Fitters in a body shop need to read the type, number and ratings of a riveting spindle years after it was delivered. The plate for this lies on the spindle's steel tube, 85 mm outside with a wall of 3.5 mm, where about 80 mm round the tube and 200 mm along it are free. Oil, adhesive and cleaning cloths reach it, and the robot shakes it. Hands pass close by during service, so it must have no sharp edges. One goes on each of 400 spindles a year.

A sticker would suffer from oil and wiping, so this is a metal plate with an anodised face, held by pins. It measures 58 × 85 mm in the flat, which leaves room all round.

The sheet is aluminium 5052, 0.8 mm thick. It bends cold without cracking and anodises well. A laser cuts outline and holes, which needs no tool at 400 a year. The plate is then rolled to the tube's radius of 42.5 mm, so that it lies flat without being forced by its pins.

Four holes of 2.2 mm take 2 mm grooved pins, 4.5 mm from the edges. Pins do not shake loose as small screws might. The corners have a 3 mm radius, and tumbling takes the burr off every edge before anodising.

Type, number and ratings are laser-marked into the dyed anodised layer, because printed ink would wear off under oil and cloths as a sticker does. The beam bleaches the dye, so the text stands light on grey, and each plate gets its own number without a tool. Marking comes last, since rolling would crack an anodised layer. The rolled plate is turned under the beam, because its long edges lie 9.5 mm lower than its middle and would be out of focus.

CAD program (CadQuery, mm):

```python
"""Rating plate. Its text is laser-marked into the anodised layer, and so has no shape here."""

import math
import cadquery as cq

TUBE_D = 85
RATING_W, RATING_H, RATING_T, RATING_MARGIN, RATING_PIN_D, RATING_CORNER = 58, 85, 0.8, 4.5, 2, 3


def corners(half_x, half_y):
    return [(a * half_x, b * half_y) for a in (-1, 1) for b in (-1, 1)]


RATING_PIN_TURN = math.degrees((RATING_W / 2 - RATING_MARGIN) / (TUBE_D / 2 + RATING_T / 2))
RATING_PINS = corners(RATING_PIN_TURN, RATING_H / 2 - RATING_MARGIN)


def rolled_plate(radius, width, height, thickness, corner):
    """A sheet rolled to lie on a cylinder, its middle on +x; width is measured in the flat."""
    turn = math.degrees(width / (radius + thickness / 2))
    return (
        cq.Workplane("XZ")
        .moveTo(radius + thickness / 2, 0)
        .rect(thickness, height)
        .revolve(turn, (0, 0, 0), (0, 1, 0))
        .rotate((0, 0, 0), (0, 0, 1), -turn / 2)
        .edges("%LINE and (not |Z)")
        .fillet(corner)
    )


plate = rolled_plate(TUBE_D / 2, RATING_W, RATING_H, RATING_T, RATING_CORNER)
for angle, z in RATING_PINS:
    pin_hole = (
        cq.Workplane("YZ", origin=(TUBE_D / 2, 0, z))
        .circle(RATING_PIN_D / 2 + 0.1)
        .extrude(5 / 2, both=True)
        .rotate((0, 0, 0), (0, 0, 1), angle)
    )
    plate = plate.cut(pin_hole)

result = plate
```
